Every unit of a small indoor tracked robot bolts to this body, wanted 1,000 times a year. From the centre of its top face (x rearward, y left, z down), two gearmotors, 25 mm across and 62 mm long, seat at y = ±46, z = 22.5, x = 41.25 on the right and −41.25 on the left, each with a 7 mm boss and M3 screws 8.5 mm either side; at the opposite x and same z an M3 idler axle shifts 2 mm outward and 1 mm inward and pulls 26 N, 21 mm out from that seat. M3 screws hold a head at x = −55.5 and −37.5, y = ±13, its 22.8 × 12.2 mm servo dipping 2 mm in at x = −46.5; a board, wired to the motors, at x = −23.5 and 17.5, y = ±32.5; a battery holder at x = 46, y = 33, 15, −3, −21; and a 134 × 95 mm floor at z = 36, x = ±60, y = ±24.

The motors and axles need two stiff side walls, and the other units need a deck, so one sheet folded into an open box does both. I use 1.5 mm aluminium 5052-H32, which takes a 1.5 mm inside bend. The blank is punched and folded six times: four walls and two end flanges. Each wall stops 3.5 mm short of the corner, so the folds do not meet and nothing is welded.

Plain 1.5 mm sheet holds only three M3 threads. Collars 1.3 mm high, drawn at the head, battery and floor screws, give 2.8 mm of thread. The board's four holes stay plain, because their threads only hold its screws upright.

The 7.3 mm boss holes centre the motors. Each idler has a 3.3 mm slot with 3 mm of travel. The flanges reach 14 mm in from the ends and carry the floor's threads. A 23.3 × 12.8 mm window clears the servo, and the slots and the 20 mm hole in the deck pass leads with their plugs.

The part in FreeCAD (millimetres):

```python
"""Box."""

import math

import FreeCAD as App
import Part
from FreeCAD import Vector

RIGHT, LEFT = -1, 1
LENGTH, WIDTH, HEIGHT = 134, 95, 36
SHEET, BEND_R = 1.5, 1.5
SEAM = 3.5  # each wall stops this short of the corner
FLANGE = 14  # the end walls' return flanges carry the belly plate
M3 = 3
M3_CLEAR = 3.3
TAP_COLLAR_D, TAP_COLLAR_H = M3 + SHEET, 1.3  # drawn into the box and tapped M3, for 2.8 of thread
BELLY_SCREWS = [(x, y) for x in (-60, 60) for y in (-24, 24)]
CASTOR_HOLES = [(x, y) for x, _ in BELLY_SCREWS[::2] for y in (-8, 8)]
SPARE_D = 3
REAR_HOLES = [(y, HEIGHT / 2 + z) for y in (-8, 0, 8) for z in (-8.5, 8.5)]
SIDE_HOLES = [(0, 12, M3_CLEAR), (0, 29.5, M3_CLEAR), (9.5, 21, 4.5), (20.5, 21, 9), (-10, 21, 6)]
NOSE_Z, NOSE_D, EYE_Y, EYE_UP, EYE_D = 18, 7, 8.5, 4.5, 4  # the smiling face in the front wall
SMILE = [(-11.5, 0), (0, 9.5), (11.5, 0)]
BROW = [(5, -10), (8.5, -11), (12.5, -10)]
SMILE_W, BROW_W = 2, 1.5
DECK_SPARES = [(x, y) for x in (-51, -41) for y in (-30, 30)] + [(x, y) for x in (34, 58) for y in (-26, -14.5, 14.5, 26)]
EAR_SLOT_W, WINDOW_R = 2.4, 0.5  # at the servo's window
DECK_HOLE_D, SLOT_W, SIDE_SLOT_L, CROSS_SLOT_L, CROSS_SLOT_X = 20, 6, 26, 35, 20.5  # cable ways that pass the plugs
PITCH = 7.5
SPAN_LINKS = 11
AXLE_X, AXLE_Z = SPAN_LINKS * PITCH / 2, 22.5
TAKE_UP, LET_OFF = 2, 1  # how far the idler's screw slides out and in, in a slot behind its spacer, to set the track's slack
BOSS_D = 7
MOTOR_SCREW_X = 8.5
BOARD_X = -3
POST_X, POST_Y = 32.5, 20.5
POSTS = [(x, y) for x in (-POST_X, POST_X) for y in (-POST_Y, POST_Y)]
HOLDER_W = 42
HOLDER_X = LENGTH / 2 - HOLDER_W / 2
HOLDER_SCREWS = [(x, 0) for x in (-33, -15, 3, 21)]  # in the valley between the cells, 1 clear of both
SERVO_X = -46.5
SERVO_POSTS = [(x, y) for x in (-13, 13) for y in (-9, 9)]
SERVO_HOLES = 27.8
SERVO_WINDOW = (12.8, 23.3)


def on_deck(x, spots):
    """Spots of an upright frame that stands at x, in the chassis frame."""
    return [(x - v, -u) for u, v in spots]


DECK_COLLARS = on_deck(SERVO_X, SERVO_POSTS) + on_deck(HOLDER_X, HOLDER_SCREWS)
DECK_STUDS = on_deck(BOARD_X, POSTS)  # tapped in the plain sheet: these threads only hold the board's screws upright
SIDE_SLOTS = [(BOARD_X, -POST_X), (BOARD_X, POST_X)]
IDLER_SLOT_X = AXLE_X + (TAKE_UP - LET_OFF) / 2
BOSS_HOLE_D = BOSS_D + 0.3

XZ = App.Rotation(Vector(1, 0, 0), 90)  # stands a drawing up, as x and z
YZ = App.Rotation(Vector(1, 1, 1), 120)  # stands a drawing up, as y and z


def face_of(curves):
    return Part.Face(Part.Wire([curve.toShape() for curve in curves]))


def disc(x, y, d):
    return Part.Face(Part.Wire([Part.makeCircle(d / 2, Vector(x, y, 0))]))


def rounded_rectangle(x, y, length, width, r):
    """A rectangle with round corners, centred on x and y."""
    x1, x2 = x - length / 2, x + length / 2
    y1, y2 = y - width / 2, y + width / 2
    k = r * (1 - math.sqrt(0.5))
    return face_of([
        Part.LineSegment(Vector(x1 + r, y1, 0), Vector(x2 - r, y1, 0)),
        Part.Arc(Vector(x2 - r, y1, 0), Vector(x2 - k, y1 + k, 0), Vector(x2, y1 + r, 0)),
        Part.LineSegment(Vector(x2, y1 + r, 0), Vector(x2, y2 - r, 0)),
        Part.Arc(Vector(x2, y2 - r, 0), Vector(x2 - k, y2 - k, 0), Vector(x2 - r, y2, 0)),
        Part.LineSegment(Vector(x2 - r, y2, 0), Vector(x1 + r, y2, 0)),
        Part.Arc(Vector(x1 + r, y2, 0), Vector(x1 + k, y2 - k, 0), Vector(x1, y2 - r, 0)),
        Part.LineSegment(Vector(x1, y2 - r, 0), Vector(x1, y1 + r, 0)),
        Part.Arc(Vector(x1, y1 + r, 0), Vector(x1 + k, y1 + k, 0), Vector(x1 + r, y1, 0)),
    ])


def slot(x, y, dx, dy, width):
    """A straight slot centred on x and y, whose end centres lie dx and dy to either side."""
    start, end = Vector(x - dx, y - dy, 0), Vector(x + dx, y + dy, 0)
    along = (end - start).normalize() * (width / 2)
    across = Vector(-along.y, along.x, 0)
    return face_of([
        Part.LineSegment(start - across, end - across),
        Part.Arc(end - across, end + along, end + across),
        Part.LineSegment(end + across, start + across),
        Part.Arc(start + across, start - along, start - across),
    ])


def arc_slot(points, width):
    """A slot with round ends along the arc through three points."""
    start, middle, end = [Vector(x, y, 0) for x, y in points]
    centre = Part.Circle(start, middle, end).Center
    normal = (middle - start).cross(end - middle)
    a, b, c = [(p - centre).normalize() * (width / 2) for p in (start, middle, end)]
    before = (start - centre).cross(normal).normalize() * (width / 2)
    after = normal.cross(end - centre).normalize() * (width / 2)
    return face_of([
        Part.Arc(start + a, middle + b, end + c),
        Part.Arc(end + c, end + after, end - c),
        Part.Arc(end - c, middle - b, start - a),
        Part.Arc(start - a, start + before, start + a),
    ])


def extruded(faces, position, rotation, travel):
    """Solids from faces drawn in XY, placed and then extruded along travel."""
    matrix = App.Placement(position, rotation).toMatrix()
    return [face.transformed(matrix).extrude(travel) for face in faces]


def deck_openings():
    """The deck's windows, slots and holes."""
    openings = [
        rounded_rectangle(SERVO_X, 0, SERVO_WINDOW[1], SERVO_WINDOW[0], WINDOW_R),
        slot(SERVO_X, 0, SERVO_HOLES / 2, 0, EAR_SLOT_W),
        disc(BOARD_X, 0, DECK_HOLE_D),
    ]
    openings += [slot(x, y, (SIDE_SLOT_L - SLOT_W) / 2, 0, SLOT_W) for x, y in SIDE_SLOTS]
    openings.append(slot(CROSS_SLOT_X, 0, 0, (CROSS_SLOT_L - SLOT_W) / 2, SLOT_W))
    openings += [disc(x, y, SPARE_D) for x, y in DECK_SPARES]
    openings += [disc(x, y, M3) for x, y in DECK_COLLARS + DECK_STUDS]
    return openings


def side_openings(side):
    """A side wall's holes, as x and z: the motor's face at one axle, the slot for the idler's screw at the other."""
    openings = [disc(-side * AXLE_X, AXLE_Z, BOSS_HOLE_D)]
    openings += [disc(-side * AXLE_X + x, AXLE_Z, M3_CLEAR) for x in (-MOTOR_SCREW_X, MOTOR_SCREW_X)]
    openings.append(slot(side * IDLER_SLOT_X, AXLE_Z, (TAKE_UP + LET_OFF) / 2, 0, M3_CLEAR))
    openings += [disc(x, z, d) for x, z, d in SIDE_HOLES]
    return openings


def front_openings():
    """The smiling face, as y and z."""
    openings = [disc(0, NOSE_Z, NOSE_D)]
    openings += [disc(y, NOSE_Z - EYE_UP, EYE_D) for y in (-EYE_Y, EYE_Y)]
    openings.append(arc_slot([(y, NOSE_Z + z) for y, z in SMILE], SMILE_W))
    for side in (RIGHT, LEFT):
        openings.append(arc_slot([(side * y, NOSE_Z + z) for y, z in BROW], BROW_W))
    return openings


def rear_openings():
    return [disc(y, z, SPARE_D) for y, z in REAR_HOLES]


# deck, end walls and their flanges
profile = rounded_rectangle(0, HEIGHT / 2, LENGTH, HEIGHT, BEND_R + SHEET).cut(
    rounded_rectangle(0, HEIGHT / 2, LENGTH - 2 * SHEET, HEIGHT - 2 * SHEET, BEND_R))
reach = WIDTH / 2 - SEAM
end_walls = extruded([profile], Vector(0, reach, 0), XZ, Vector(0, -2 * reach, 0))[0]
end_walls = end_walls.cut(
    Part.makeBox(LENGTH - 2 * FLANGE, WIDTH, HEIGHT, Vector(FLANGE - LENGTH / 2, -WIDTH / 2, HEIGHT / 2)))

# side walls
profile = rounded_rectangle(0, HEIGHT, WIDTH, 2 * HEIGHT, BEND_R + SHEET).cut(
    rounded_rectangle(0, HEIGHT, WIDTH - 2 * SHEET, 2 * (HEIGHT - SHEET), BEND_R))
reach = LENGTH / 2 - SEAM
side_walls = extruded([profile], Vector(-reach, 0, 0), YZ, Vector(2 * reach, 0, 0))[0]
side_walls = side_walls.cut(Part.makeBox(LENGTH, 2 * WIDTH, 2 * HEIGHT, Vector(-LENGTH / 2, -WIDTH, HEIGHT)))

box = end_walls.fuse(side_walls).removeSplitter()

cuts = extruded(deck_openings(), Vector(0, 0, 0), App.Rotation(), Vector(0, 0, SHEET))
for side in (RIGHT, LEFT):
    cuts += extruded(side_openings(side), Vector(0, side * WIDTH / 2, 0), XZ, Vector(0, -side * SHEET, 0))
cuts += extruded(front_openings(), Vector(-LENGTH / 2, 0, 0), YZ, Vector(SHEET, 0, 0))
cuts += extruded(rear_openings(), Vector(LENGTH / 2, 0, 0), YZ, Vector(-SHEET, 0, 0))
for spots, hole in ((BELLY_SCREWS, M3), (CASTOR_HOLES, M3_CLEAR)):
    cuts += [Part.makeCylinder(hole / 2, SHEET, Vector(x, y, HEIGHT - SHEET)) for x, y in spots]
box = box.cut(cuts)

collars = []
for spots, z in ((DECK_COLLARS, SHEET), (BELLY_SCREWS, HEIGHT - SHEET - TAP_COLLAR_H)):
    for x, y in spots:
        collar = Part.makeCylinder(TAP_COLLAR_D / 2, TAP_COLLAR_H, Vector(x, y, z))
        collars.append(collar.cut(Part.makeCylinder(M3 / 2, TAP_COLLAR_H, Vector(x, y, z))))

result = box.multiFuse(collars).removeSplitter()
Part.show(result)
```
